- Guides one jaw of a pneumatic gripper and gears it to the other through a pinion. Stroke 22.5 mm.
- Datum: the rod's free end, at most 1 mm inside the opposite jaw's outer face when closed, and reachable there with a tool.
- Jaw seat: 14 mm bore, 7 mm deep, floor at 118.5 mm. Its last 3.5 mm are a D, 5.5 mm from the axis, on the side away from the pinion. An M8 x 30 screw reaches 24.5 mm into the rod.
- Pinion: module 1, 24 teeth, 20°, axis 18 mm from the rod's. It stands at 66 mm closed, 43.5 mm open.
- PTFE bushes must not meet teeth: their inner ends come to 35.5 mm closed and 74 mm open.
- Outside each bush a lip wiper, pushed on over the rod's end, seals on the 14 mm surface. The lips come to 2 mm open and 107.5 mm closed.
- Two 6 x 3 mm magnets in 8 mm rings, at 49.75 and 59.75 mm, facing away from the pinion, below the running surface.
- Load: 520 N on the teeth, 60 N m at the jaw.
- 600 a year, greased.

Teeth, running surface and a loaded screw thread share one bar, so I harden stainless 420 right through to 45 HRC and grind it afterwards. On the 7.2 mm wide flanks, 520 N gives about 820 MPa of contact stress; I expect 950 MPa to be endurable.

Twelve tooth gaps, centred on half stroke, reach from 36.3 to 73.2 mm. That covers the pinion's travel and stays 0.8 mm off the bushes.

At the jaw end the M8 thread starts behind 12 mm of plain 8.4 mm bore. The screw can stretch there and keeps its preload when the joint settles. The section round that bore sees about 255 MPa.

A flat fits the jaw's D and squares the teeth to the pinion. To find it at assembly, a 6 mm key turns the rod by a broached socket in the free end. The magnet pockets are 8 mm wide, with R0.5 round their floors.

The model, in CadQuery:

```python
"""Rack rod. The teeth look along -Y."""

import math
import cadquery as cq

M8 = (8, 1.25, 6.8, 8.8)  # d, pitch, drill, mouth
DRILL_POINT = 140
TAP_RUNOUT = 2  # pitches drilled beyond a thread
SEAL_LEAD, SEAL_LEAD_ANGLE = 0.6, 30  # on ends that pass a seal
PLAY = 0.03  # running and locating fits
STROKE = 22.5  # each jaw
LENGTH = 84
RACK_Y = 18
JAW_T = 21.5
JAW_GAP = 3.5
JAW_X = LENGTH / 2 + JAW_GAP + JAW_T
SUNK = 1
ROD_SEAT_DEPTH = 7
ROD_D, ROD_CLEAR, ROD_FLAT, ROD_FREE_L = 14, 8.4, 5.5, 12
ROD_FREE_X, ROD_FIXED_X = SUNK - JAW_X, JAW_X - JAW_T + ROD_SEAT_DEPTH
ROD_L = ROD_FIXED_X - ROD_FREE_X
ROD_THREAD_L = 14.5
ROD_FLAT_L = 4  # squares the rack's teeth to the pinion, and holds each rod against its screw
CENTRE_ANGLE = 60
SOCKET_KEY, SOCKET_MOUTH = 6, 7.8  # for an ISO 2936 key
SOCKET_DEPTH, SOCKET_PILOT, SOCKET_PILOT_DEPTH = 6, 6.1, 8
MODULE, TEETH, PRESSURE_ANGLE, BACKLASH = 1, 24, 20, 0.06
PITCH_R, TOOTH_PITCH, DEDENDUM = MODULE * TEETH / 2, math.pi * MODULE, 1.25 * MODULE
RACK_GAPS = 12  # 2 mm of spare travel beyond each end of the stroke
RACK_MID = -ROD_FREE_X - STROKE / 2  # the middle tooth, from the free end; it faces the pinion at half stroke
HOLDER_D = 8
MAGNET_PITCH, MAGNET_FLOOR, MAGNET_CORNER = 10, 2.8, 0.5  # the pockets; their floor is from the rod's axis
MAGNETS_AT = (RACK_MID - MAGNET_PITCH / 2, RACK_MID + MAGNET_PITCH / 2)
SEAL_SLOPE = math.tan(math.radians(SEAL_LEAD_ANGLE))
SEAL_LEAD_R = SEAL_LEAD * SEAL_SLOPE


def point_length(d, angle=DRILL_POINT):
    return d / 2 / math.tan(math.radians(angle / 2))


def turned(*corners):
    """A half section in XZ, revolved about Z."""
    return cq.Workplane("XZ").polyline(corners).close().revolve(360, (0, 0), (0, 1))


def plain_hole(d, depth):
    return cq.Workplane("XY").circle(d / 2).extrude(-depth)


def countersink(mouth, d, angle=90):
    depth = point_length(mouth - d, angle)
    return turned((0, 0), (mouth / 2, 0), (d / 2, -depth), (0, -depth))


def drilled_hole(d, depth):
    return turned((0, 0), (d / 2, 0), (d / 2, -depth), (0, -depth - point_length(d)))


def tapped_hole(thread, depth):
    d, pitch, drill, mouth = thread
    return (
        drilled_hole(drill, depth + TAP_RUNOUT * pitch)
        .union(plain_hole(d, depth))
        .union(countersink(mouth, d))
    )


def rod_blank():
    """A ground rod from its free end at Z = 0. The jaw's end is tapped, and has a flat on +Y with ramps for the seals to pass."""
    r, flat = (ROD_D - PLAY) / 2, ROD_FLAT - PLAY
    ramped_flat = (
        cq.Workplane("YZ", origin=(0, flat, ROD_L))
        .polyline([(-SEAL_LEAD_R, 0), (0, -SEAL_LEAD), (0, -ROD_FLAT_L), (r, -ROD_FLAT_L - r / SEAL_SLOPE), (r, 0)])
        .close()
        .extrude(r, both=True)
    )
    return (
        turned((0, 0), (r - SEAL_LEAD_R, 0), (r, SEAL_LEAD), (r, ROD_L - SEAL_LEAD), (r - SEAL_LEAD_R, ROD_L), (0, ROD_L))
        .cut(tapped_hole(M8, ROD_FREE_L + ROD_THREAD_L).translate((0, 0, ROD_L)))
        .cut(drilled_hole(ROD_CLEAR, ROD_FREE_L).translate((0, 0, ROD_L)))
        .cut(ramped_flat)
    )


slope = math.tan(math.radians(PRESSURE_ANGLE))
half_gap, pitch_line = TOOTH_PITCH / 4 + BACKLASH / 2, PITCH_R - RACK_Y
root, tip = half_gap - DEDENDUM * slope, half_gap + MODULE * slope

socket_pilot = drilled_hole(SOCKET_PILOT, SOCKET_PILOT_DEPTH).rotate((0, 0, 0), (1, 0, 0), 180)
socket_mouth = countersink(SOCKET_MOUTH, SOCKET_PILOT, CENTRE_ANGLE).rotate((0, 0, 0), (1, 0, 0), 180)
# a key turns the rack until its flat enters the jaw
hex_socket = (
    cq.Workplane("XY")
    .polygon(6, SOCKET_KEY, circumscribed=True)
    .extrude(SOCKET_DEPTH)
    .rotate((0, 0, 0), (0, 0, 1), 30)
)

gap = cq.Sketch().polygon([(-MODULE, -tip), (DEDENDUM, -root), (DEDENDUM, root), (-MODULE, tip), (-MODULE, -tip)])
gaps = (
    cq.Workplane("YZ", origin=(0, pitch_line, RACK_MID))
    .rarray(1, TOOTH_PITCH, 1, RACK_GAPS)
    .placeSketch(gap)
    .extrude(ROD_D / 2, both=True)
)

magnet_pockets = (
    cq.Workplane("XZ", origin=(0, MAGNET_FLOOR, 0))
    .pushPoints([(0, at) for at in MAGNETS_AT])
    .circle(HOLDER_D / 2)
    .extrude(-(ROD_D / 2 - MAGNET_FLOOR))
    .faces("<Y")
    .edges()
    .fillet(MAGNET_CORNER)
)

result = (
    rod_blank()
    .cut(socket_pilot)
    .cut(socket_mouth)
    .cut(hex_socket)
    .cut(gaps)
    .cut(magnet_pockets)
)
```
